- 480 a year, for the pivots at both ends of a simulator's actuators.
- A stepped bolt passes through a square tube whose side walls serve as lugs. This piece goes under its nut, so that the nut clamps the lugs and not the bolt's own shoulder.
- Datum: the tube's outer face on the nut's side. Tubes vary from 49.5 to 50.5 mm, and the nut draws the lugs up to 0.2 mm closer together.
- The bolt's 16 mm shank therefore stands 1.0 to 2.2 mm proud. A thin neck follows, and the M12 thread starts 4 mm beyond the shank.
- The thread ends at least 24.5 mm from the datum. The nut is 18 mm across flats and 14.9 mm high, and needs full thread.
- Clamping force: 30 kN, kept up under shaking.
- The tube wall is mild steel, and flat for 15 mm round the bolt's axis at its narrowest; stay within that.

It has to be a thick washer with a recess. The recess is 16.5 mm across and 3.5 mm deep, so at the most the shank goes 2.2 mm in and 1.3 mm stays free. The whole piece is 7.5 mm thick, which puts the nut at least 1.3 mm past the start of the thread, and still leaves room for all of the nut.

Over the recess a 4 mm floor carries the nut. Its edge could see 30 kN on π × 16.5 × 4 = 207 mm², or 145 MPa in shear. Mild steel yields at about 136, so I turn it from quenched and tempered 42CrMo4.

The outside is 26 mm. After chamfers it presses on the tube with about 261 mm², or 115 MPa, which the mild steel wall bears. The nut's side has a 12.5 mm hole, and the piece is zinc plated.

The part in CadQuery (millimetres):

```python
"""Pivot washer. Its recess passes over the bolt's shoulder. On tube from 49.5 to 50.5 it stays 1.3 clear of that, and keeps the nut 1.3 clear of the thread's relief."""

import cadquery as cq

PIN_HOLE = 16
PIVOT_THREAD = 12
WASHER_D, WASHER_T, WASHER_RECESS = 26, 7.5, 3.5


def spin(outside, inside):
    """Revolves a section about z; both profiles are (diameter, height) from the bottom up."""
    section = [(d / 2, z) for d, z in (*outside, *inside[::-1])]
    return cq.Workplane("XZ").polyline(section).close().revolve(360, (0, 0), (0, 1))


WASHER_OUTSIDE = [(WASHER_D - 1, 0), (WASHER_D, 0.5), (WASHER_D, WASHER_T - 1), (WASHER_D - 2, WASHER_T)]
WASHER_INSIDE = [(PIN_HOLE + 1.1, 0), (PIN_HOLE + 0.5, 0.3), (PIN_HOLE + 0.5, WASHER_RECESS), (PIVOT_THREAD + 0.5, WASHER_RECESS), (PIVOT_THREAD + 0.5, WASHER_T)]

result = spin(WASHER_OUTSIDE, WASHER_INSIDE)
```
